Five brackets, 72° apart, carry the tines of a timber grab, and this plate ties their lower ends together. Each bracket has two cheeks 7.9 mm thick, 116 mm apart over their outsides, starting 98 mm from the grab's axis. At the 250 bar relief pressure a bracket pulls outward with about 21 kN. Angles are from one bracket's middle. Five M16 cap screws with 24 mm heads must pass upward through the plate at 70 mm radius, midway between brackets. So must two M6 screws with 10 mm heads, at 15 mm radius, at 144° and −72°. An eye of 14 mm round bar stands in it, its legs at 28 mm radius, at 36° and 216°. Loads of up to 1000 kg hang from the eye. The grab works outdoors, and 120 are built a year.

A flat plate does this job, so it is laser cut from 9.5 mm S355, welded in and painted.

The slots for the cheeks are open at the outside, so each bracket slides in radially in the welding jig. They are 8.5 mm wide, 0.3 mm clear on each side of a cheek. Between the cheeks a tongue reaches 148 mm from the axis, and outside them the plate reaches 172 mm. That gives 50 + 74 mm of weld on each cheek. With a 5 mm throat on one face, 21 kN over two cheeks makes 17 MPa.

Holes of 30 and 12 mm pass the screw heads and their keys, so the drive above can be removed without cutting the head open. The eye's legs fit 14.3 mm holes. A load of 1000 kg pulls on them with 9.8 kN and bends the plate. Across a cut through both legs, that is 4.9 kN on a lever of 71 mm. The cheeks start 98 mm out along a bracket's middle and 54 mm to its side, which is 112 mm straight from the axis. Counting only the plate within that radius, 165 mm is left beside the holes. The bending stress there is about 140 MPa, against a yield strength of 355 MPa.

The model, in build123d:

```python
"""Bottom plate."""

from math import cos, radians, sin
from build123d import *

TINES = 5
SECTOR = 360 / TINES
SLOT_PLAY = 0.3  # welded pieces in laser-cut openings
BOTTOM_T = 9.53
BOTTOM_REACH = 172
TONGUE_REACH = 148
ACCESS_D, TIE_ACCESS_D = 30, 12  # for a bit socket on an extension bar at the M16 screws, and a key at the M6 screws
CHEEK_T = 7.94
CHEEK_OUT = 58
CHEEK_GAP = 2 * (CHEEK_OUT - CHEEK_T)
CHEEK_FOOT = 98
LOAD_EYE_D = 14
LOAD_EYE_R = 28
FLANGE_PCD = 140
MANIFOLD_TURN = SECTOR / 2  # the two M6 screws lie at equal angles on either side of this direction
TIE_R = 15
TIE_ANGLE = 108


def polar(radius, angle):
    return Vector(radius * cos(radians(angle)), radius * sin(radians(angle)))


def spaced(count, first=0):
    return [first + k * 360 / count for k in range(count)]


TIE_ANGLES = [MANIFOLD_TURN + side * TIE_ANGLE for side in (1, -1)]

outer, inner = CHEEK_OUT + SLOT_PLAY, CHEEK_GAP / 2 - SLOT_PLAY
slot = [(TONGUE_REACH, inner), (CHEEK_FOOT, inner), (CHEEK_FOOT, outer), (BOTTOM_REACH, outer)]
side = [Vector(r, -w) for r, w in reversed(slot)] + [Vector(r, w) for r, w in slot]
with BuildPart() as plate:
    with BuildSketch():
        Polygon(*[corner.rotate(Axis.Z, angle) for angle in spaced(TINES) for corner in side], align=None)
        with PolarLocations(FLANGE_PCD / 2, TINES, SECTOR / 2):
            Circle(ACCESS_D / 2, mode=Mode.SUBTRACT)
        with Locations(*[polar(TIE_R, angle) for angle in TIE_ANGLES]):
            Circle(TIE_ACCESS_D / 2, mode=Mode.SUBTRACT)
        with PolarLocations(LOAD_EYE_R, 2, SECTOR / 2):
            Circle((LOAD_EYE_D + SLOT_PLAY) / 2, mode=Mode.SUBTRACT)
    extrude(amount=BOTTOM_T)

result = plate.part
```
